Under the surface of a wire drawing machine's soap bath, at about 40 °C, a pulley turns the wire towards the last die, and this post carries the pulley's 608 bearing (8 × 22 × 7 mm) above the tank's 6 mm steel floor. The bearing's middle must stand 65.9 mm above the floor with its axis leaning 42.8° from vertical; only its inner ring, about 12.5 mm across, may be touched, and the turning pulley reaches 3 mm past the bearing towards the post, with a 19 mm hole. The 0.84 mm wire breaks at about 33 N, and as its two runs meet at 84°, it can press on the pulley with 2 × 33 × cos 42° = 49 N, square to the axis; one post is needed for each of 40 machines a year.

A leaning pulley needs a support that keeps its angle. I turn a straight post from S235 and cut its foot at 42.8°, so that it stands on the flat floor at the right lean and can be welded all round and painted with the tank.

Along its axis it measures 65.9/cos 42.8° − 3.5 = 86.3 mm from floor to bearing. At 16 mm across, its modulus is 402 mm³, so the worst wire load gives 49 × 90/402 = 11 MPa at the foot. It bends by about 0.02 mm, which the wire won't notice.

The top 3 mm are turned down to 11.5 mm, then widen in a cone. That nose touches only the inner ring; the full 16 mm could rub on the seal, which turns with the outer one. An M8 thread, 14 mm deep, takes the screw through the bearing's bore.

The model, in FreeCAD:

```python
"""Front tank post, drawn upright on its own axis: the bearing's seat is z = 0, and the mitred foot, which stands on the tank's floor, lies 86.3 mm below it."""

import math
import FreeCAD as App
import Part
from FreeCAD import Vector

UP = Vector(0, 0, 1)
DOWN = Vector(0, 0, -1)
BACK = Vector(0, 1, 0)
PITCH = {4: 0.7, 5: 0.8, 6: 1, 8: 1.25, 10: 1.5, 12: 1.75, 16: 2}
CORE = {4: 3.3, 5: 4.2, 6: 5, 8: 6.8, 10: 8.5, 12: 10.2, 16: 14}  # tap drills
TANK_Z0 = 850
TANK_T = 6
FLOOR_Z = TANK_Z0 + TANK_T
CONE_X0, CONE_Z = 337, 961
STEPS = 20
STEP_PITCH = 13.5
LAST_STEP_D = 98
STEP_Y0 = -42
STEP_LAND = 5
STEP_FLANK = 2.5
STEP_Y = [STEP_Y0 - k * STEP_PITCH - STEP_FLANK - STEP_LAND / 2 for k in range(STEPS)]
B608 = (8, 22, 7)
CHAIN_PITCH = 12.7
CONE_CHAIN = (20, 20, 82)
WIRE_Y = -60  # plane of the wire from the finishing die onward
TANK_PULLEY_R = 20
TURN_X = 865
TURN_Z = 905
CAPSTAN_D = 138
CAPSTAN_Z = 877
POST_D = 16
POST_THREAD = 14


def tangent(centre, radius, point, side):
    """Where a line from the point touches the circle."""
    dx, dy = point[0] - centre[0], point[1] - centre[1]
    angle = math.atan2(dy, dx) + side * math.acos(radius / math.hypot(dx, dy))
    return centre[0] + radius * math.cos(angle), centre[1] + radius * math.sin(angle)


class Deflector:
    """A pulley that fills a corner of a wire's or belt's path, on a mitred post that stands on a plate."""

    def __init__(self, before, corner, after, radius, plate_z, seat):
        u, v = (before - corner).normalize(), (after - corner).normalize()
        half, middle, axis = u.getAngle(v) / 2, (u + v).normalize(), u.cross(v).normalize()
        self.axis = axis if axis.z > 0 else axis * -1
        self.centre = corner + middle * (radius / math.sin(half))
        self.mitre = math.degrees(self.axis.getAngle(UP))
        self.post = (self.centre.z - plate_z) / self.axis.z - seat


RIGHT_CONE = (CONE_X0 + (CONE_CHAIN[2] - CONE_CHAIN[0]) / 2 * CHAIN_PITCH, CONE_Z)
FINISH_Z = CAPSTAN_Z + CAPSTAN_D / 2
LEAVES_CONE = tangent(RIGHT_CONE, LAST_STEP_D / 2, (TURN_X, TURN_Z), 1)
WIRE_BACK = [
    Vector(LEAVES_CONE[0], STEP_Y[-1], LEAVES_CONE[1]),
    Vector(TURN_X, STEP_Y[-1], TURN_Z),
    Vector(TURN_X, WIRE_Y, FINISH_Z),
]  # last step to the turn toward the finishing die


def half_section(points):
    """Half the section of a turned piece, from (diameter, z) corners."""
    corners = [Vector(p[0] / 2, 0, p[1]) for p in points]
    return Part.Face(Part.makePolygon(corners + corners[:1]))


def tap(shape, point, way, d, depth):
    """Blind thread, drawn at the thread's size; the tap drill runs on by three pitches."""
    shape = shape.cut(Part.makeCylinder(d / 2, depth, point, way))
    return shape.cut(Part.makeCylinder(CORE[d] / 2, depth + 3 * PITCH[d], point, way))


deflector = Deflector(*WIRE_BACK, TANK_PULLEY_R, FLOOR_Z, B608[2] / 2)
d = POST_D
nose_d = 11.5
thread = 8

piece = half_section([
    (0, 0),
    (nose_d, 0),
    (nose_d, -3),
    (d, -3 - (d - nose_d) / 2),
    (d, -deflector.post - d),
    (0, -deflector.post - d),
]).revolve(Vector(0, 0, 0), UP, 360)
piece = tap(piece, Vector(0, 0, 0), DOWN, thread, POST_THREAD)

waste = Part.makeBox(4 * d, 4 * d, 4 * d, Vector(-2 * d, -2 * d, -4 * d))
waste.Placement = App.Placement(Vector(0, 0, -deflector.post), App.Rotation(BACK, deflector.mitre))
piece = piece.cut(waste)

result = piece
Part.show(result)
```
